- Two of these uprights, side by side, are the backbone of a humanoid robot's torso. Twenty are needed a year.
- Datum: the top of the base plate. The underside of the yoke plate, which carries both shoulders, is 186 mm above it.
- Each plate has a 6.6 mm hole on the upright's axis. The base plate is 8 mm thick, the yoke plate 10 mm. The two axes are 84 mm apart.
- Sheet trays with the computers lie against the front and rear faces, 15 mm either side of the axis. Their 5.5 mm holes are 33 and 170 mm above the datum.
- Leads pass between the uprights and need at least 45 mm.
- With both arms loaded and stretched forward, each upright bends with about 23 N m.
- Indoors; the trays come off for service.

Slotted 30 × 30 mm profile suits this upright because its faces already lie where the trays need them, and its slots take M5 nuts at both tray heights. Nothing has to be drilled in the sides. Two of them leave 54 mm between them for the leads.

The piece is sawn to 186 mm and tapped M6 in the core at each end, 18 mm deep. One screw through each plate holds it.

Bending is no problem for the section: 23 N m on about 2,300 mm³ is 10 MPa. The end joint is the weaker place. With 6 kN of preload on about 410 mm² of end face, its edge begins to open at 6,000 × 2,300 / 410 = 34 N m, half as much again as the load. That depends on square saw cuts, since the whole end face has to bear.

The 6063 profile stays as bought, without a further finish.

CAD program (build123d, mm):

```python
"""Spine."""

import functools
from types import SimpleNamespace as Sizes
from build123d import *

CUT = Mode.SUBTRACT
FLIP = Rot(180, 0, 0)
STANDING = (Align.CENTER, Align.CENTER, Align.MIN)
WAIST = Sizes(name="Waist actuator", sold_as="hollow joint actuator 66 x 66, 24 V 1 A (2 A peak), 160:1 strain wave, crossed-roller output", grams=(500, 120),
              d=66, length=22, flange=46, out=(34, 6, 4), front=None, back=None, pilot=26, bore=20, pins=3, rated=12, peak=34, speed=60, brake=False,
              tail_d=50, tail=44, through=(58, 6, 30), seat=4)
OUTPUT_PROUD = 1
PROFILE = Sizes(size=30, slot=6.2, lip=2, chamber=15, chamber_depth=4.5, floor=6, depth=9.5, core=5, corner_r=2, void=4, void_at=11.3)
HALF = PROFILE.size / 2
CORE_THREAD = 18
COLUMN = Sizes(d=66, bore=48, top=690, seat=50.1, seat_length=46, pcd=58, thread=10)
WAIST_FACE = COLUMN.top + WAIST.length
WAIST_HUB = Sizes(d=66, high=41, bore=20, dowel_y=22)
BASE_PLATE = Sizes(x=56, y=120, thick=8, z=WAIST_FACE + OUTPUT_PROUD + WAIST_HUB.high, r=8)
YOKE = Sizes(x=88, y=208, thick=10, z=948, port=24, screws=(-32, 0, 32), dowel_x=16, thread=12, window=(50, 30), window_y=78, r=7)
SPINE_LENGTH = YOKE.z - BASE_PLATE.z - BASE_PLATE.thick


def polygon_on(plane, points):
    with BuildSketch(plane) as sketch:
        with BuildLine():
            Polyline(*points, close=True)
        make_face()
    return sketch.sketch


def disc(d, z0, z1, mode=Mode.ADD):
    with Locations((0, 0, min(z0, z1))):
        Cylinder(d / 2, abs(z1 - z0), align=STANDING, mode=mode)


def holes(places, d, depth, above=0):
    with Locations(*places):
        disc(d, -depth, above, CUT)


def slot_outline():
    """One T-slot of the profile, opening toward +y."""
    half = [(PROFILE.slot / 2, HALF), (PROFILE.slot / 2, HALF - PROFILE.lip), (PROFILE.chamber / 2, HALF - PROFILE.lip),
            (PROFILE.chamber / 2, HALF - PROFILE.chamber_depth), (PROFILE.floor / 2, HALF - PROFILE.depth)]
    return [*half, *((-x, y) for x, y in reversed(half))]


@functools.cache
def profile_section():
    slot = polygon_on(Plane.XY, slot_outline())
    with BuildSketch() as section:
        RectangleRounded(PROFILE.size, PROFILE.size, PROFILE.corner_r)
        with PolarLocations(0, 4):
            add(slot, mode=CUT)
        with GridLocations(2 * PROFILE.void_at, 2 * PROFILE.void_at, 2, 2):
            Circle(PROFILE.void / 2, mode=CUT)
        Circle(PROFILE.core / 2, mode=CUT)
    return section.sketch


def profile_ends(length):
    return [FLIP, Pos(0, 0, length)]


length = SPINE_LENGTH

with BuildPart() as part:
    extrude(profile_section(), length)
    holes(profile_ends(length), 6, CORE_THREAD)

result = part.part
```
